Design the insulating mount for a tachogenerator brush at up to 36 V, two to a motor and 2,000 a year. With radii from the shaft's axis, it holds an 8 mm round brass box from 11.5 to 27.8, which has a groove 3 mm wide and 0.4 mm deep starting 3 mm from its outer end, and must stay bare up to 14.4 for a terminal. The mount sits in a 10.5 mm port through an aluminium cap of 27.5 mm inner and 33 mm outer radius, whose flat floor is 9.5 mm behind the port's axis. An M8 x 0.5 screw cap, 3.5 mm long, has a plain nose 7.25 mm across and 0.7 mm long, which presses on a contact of the same width at 28.4; it is opened with a screwdriver. Nothing may stand out beyond the cap, since a lead is folded round it, and the square brush must stay in line with the shaft.

An outside collar would stand proud, so this holder goes into its port from within and stops on a foot. The foot is 13 mm wide and 3 mm thick at its middle. Its back is curved to the cap's 27.5 mm inner radius, so it stops there and sets the depth. It reaches 9.4 mm rearward to the floor, with 0.1 mm of play; that squares the brush and takes the torque when the screw cap is turned.

Bakelite moulded round the brass box insulates it and fills its groove, which stops the box from sliding. The box is round outside, so the mould's core pin must enter its square brush way and set it square to the foot. The body is 10.35 mm across in the 10.5 mm port, with the difference left for epoxy, and has about 1.2 mm of wall round box and thread. It runs from a radius of 15 mm, clear of the terminal, to 32 mm, 1 mm below the cap's outside.

The foot's sides taper so that it leaves the mould. The thread ends 0.75 mm short of the box, where the bore narrows to 7.5 mm; the screw cap's plain nose passes into it and clamps the contact.

The model, in CadQuery:

```python
"""Tacho brush holder.

z runs outward from the shaft, with 0 at the box's inner end, 11.5 from the shaft's axis; -y points rearward, to the cap's floor.
"""

import math
import cadquery as cq

EDGE = 0.3  # broken edges
HOLDER_PLAY = 0.15  # off a moulded holder's diameter
DRAFT = 0.6  # degrees
FLANGE_T = 11.5
HOUSING_L = 55.5
HOUSING_Z = -FLANGE_T
BELL_Z = HOUSING_Z - HOUSING_L
BELL_L = 48.5
RING_Z = BELL_Z - BELL_L
RING_L = 27
CAP_Z = RING_Z - RING_L
CAP_L = 23.5
CAP_BORE = 55
CAP_WALL = 4
END_Z = CAP_Z - CAP_L
TACHO_BRUSH_Z = -152.5
TACHO_COMMUTATOR_D = 20
BRUSH_A, BRUSH_LENGTH = 4, 18.6
BRUSH_TRACK = TACHO_COMMUTATOR_D / 2
BRUSH_INNER, BRUSH_COVERED, BRUSH_OUTER = 11.5, 15, 32
BRUSH_BOX, BRUSH_PITCH, BRUSH_HOLDER = 8, 0.5, 10.5
CONTACT_T = 0.6
BOX_GROOVE_AT, BOX_GROOVE_W, BOX_GROOVE_DEPTH = 3, 3, 0.4  # keys the box into its holder
FOOT_W, FOOT_T, FOOT_PLAY = 13, 3, 0.1  # the tacho's holders go in from inside: a foot stops on the cap's bore, and stands square on its floor

# How far from the shaft the screw cap meets a new brush's contact cap.
contact_r = math.sqrt(BRUSH_TRACK**2 - BRUSH_A**2 / 4) + BRUSH_LENGTH
box_length = round(contact_r - CONTACT_T - BRUSH_INNER, 1)
# Where the holder's thread stops, short of the box.
thread_end = box_length + 1.5 * BRUSH_PITCH

body, start, top = BRUSH_HOLDER - HOLDER_PLAY, BRUSH_COVERED - BRUSH_INNER, BRUSH_OUTER - BRUSH_INNER
sole = TACHO_BRUSH_Z - END_Z - CAP_WALL - FOOT_PLAY

# Corners of a holder's bore, from its mouth inward: the cap's thread, then the box that it is moulded over.
near = box_length - BOX_GROOVE_AT
far, waist, minor = near - BOX_GROOVE_W, BRUSH_BOX - 2 * BOX_GROOVE_DEPTH, BRUSH_BOX - BRUSH_PITCH
holder_bore = [
    (BRUSH_BOX, top), (BRUSH_BOX, thread_end), (minor, thread_end), (minor, box_length),
    (BRUSH_BOX, box_length), (BRUSH_BOX, near), (waist, near), (waist, far), (BRUSH_BOX, far), (BRUSH_BOX, start),
]
holder_outside = [(body - 2 * EDGE, start), (body, start + EDGE), (body, top - EDGE), (body - 2 * EDGE, top)]


def foot(length):
    """The foot's drafted half, from the brush's axis rearward, or forward if length is negative."""
    crown = CAP_BORE / 2 - BRUSH_INNER
    shoulder = math.sqrt((CAP_BORE / 2) ** 2 - (FOOT_W / 2) ** 2) - BRUSH_INNER
    return (
        cq.Workplane("XZ")
        .moveTo(-FOOT_W / 2, crown - FOOT_T)
        .lineTo(FOOT_W / 2, crown - FOOT_T)
        .lineTo(FOOT_W / 2, shoulder)
        .threePointArc((0, crown), (-FOOT_W / 2, shoulder))
        .close()
        .extrude(length, taper=2 * DRAFT)
    )


sleeve = (
    cq.Workplane("XZ")
    .polyline([(d / 2, z) for d, z in holder_outside + holder_bore])
    .close()
    .revolve(360, (0, 0, 0), (0, 1, 0))
)

result = (
    foot(-FOOT_W / 2)
    .union(foot(sole))
    .cut(cq.Workplane("XY").circle((body + BRUSH_BOX) / 4).extrude(top))
    .union(sleeve)
)
```
